The patrol robot's tower needs a dark, smooth skin. An aluminium mast inside carries all loads; the skin only encloses it, and one person lifts it off upward for service.

Heights are from its foot, which stands on a flat ring; angles are from the back. The top is hidden by a cap from 804 up. Sensors look out through bonded 32 mm windows: at 90, 180 and 270 degrees, 759 and 667 high, and at 180 degrees, 239 high. Foam on their hoods ends 122.5 from the axis and wants 1 to 2 of squeeze. A stop button's neck of 20 passes at 0 degrees, 779 high, and mustn't touch. Four metal tabs at 45, 135, 225 and 315 degrees, 819 high, hold the top through rubber bushes of 12 diameter.

The cover round the foot has a 254 hole. 5 to 35 °C, 100 a year.

A stock tube does nearly all of this. The foam wants an inner radius of about 121, and the cover's hole allows 254 outside. Smoked acrylic of 250 x 4 fits both, needs no mould and comes with its finish. Sawn to 849, it ends 45 above the cap's lower edge, out of sight, and weighs about 3.1 kg.

All holes are drilled in a jig: seven of 32 for the windows, four of 12 for the bushes and one of 22 for the stop button. That last one leaves 1 mm round the 20 mm neck, so a blow on the button goes to the mast and not into the acrylic.

Acrylic grows more than aluminium. From foot to bushes, the 30 K between cold and warm make 819 x 47e-6 x 30 = 1.2 mm of difference. Screws straight through the wall would crack it. The 12 mm holes give the rubber enough thickness to take that up. At the stop button, growth takes 779 x 47e-6 x 15 = 0.55 mm of the 1 mm gap, either side of 20 °C. The heights of hole and neck must therefore agree within the other 0.45 mm.

The part in CadQuery (millimetres):

```python
"""Column. z counts from the floor, so its foot is at z = 491."""

import math
import cadquery as cq

WALL = 3  # of the cover round the foot
NECK_Z = 494
COLUMN_D = 250
COLUMN_WALL, COLUMN_Z, COLUMN_TOP_Z = 4, NECK_Z - WALL, 1340  # its ends lie in the cover's hole and under the cap
COLUMN_BUSH_D = 12
STOP_Z = 1270
STOP_HOLE = 22
TAB_ANGLES = (45, 135, 225, 315)
WINDOW_D = 32
CAMERA_Z = 1250
LAMP_Z = 1158
DEPTH_Z = 730
CAMERA_ANGLES = (90, 180, 270)
TAB_SCREW_Z = 1310


def round_plane(radius, angle, z):
    """On the tower, looking out; the angle counts from the back."""
    x, y = math.cos(math.radians(angle)), math.sin(math.radians(angle))
    return cq.Plane(origin=(radius * x, radius * y, z), xDir=(-y, x, 0), normal=(x, y, 0))


def pierce(body, planes, d, depth=2 * WALL):
    """One hole at the origin of each plane, right through a cover's wall."""
    for plane in planes:
        body = body.cut(cq.Workplane(plane).circle(d / 2).extrude(depth, both=True))
    return body


WINDOW_PLANES = [round_plane(COLUMN_D / 2, a, z) for z, angles in ((CAMERA_Z, CAMERA_ANGLES), (LAMP_Z, CAMERA_ANGLES), (DEPTH_Z, [180])) for a in angles]
TAB_PLANES = [round_plane(COLUMN_D / 2, a, TAB_SCREW_Z) for a in TAB_ANGLES]
STOP_PLANE = round_plane(COLUMN_D / 2, 0, STOP_Z)

part = (
    cq.Workplane("XY", origin=(0, 0, COLUMN_Z))
    .circle(COLUMN_D / 2)
    .circle(COLUMN_D / 2 - COLUMN_WALL)
    .extrude(COLUMN_TOP_Z - COLUMN_Z)
)
part = pierce(part, WINDOW_PLANES, WINDOW_D, 2 * COLUMN_WALL)
part = pierce(part, TAB_PLANES, COLUMN_BUSH_D)
part = pierce(part, [STOP_PLANE], STOP_HOLE, 2 * COLUMN_WALL)

result = part
```
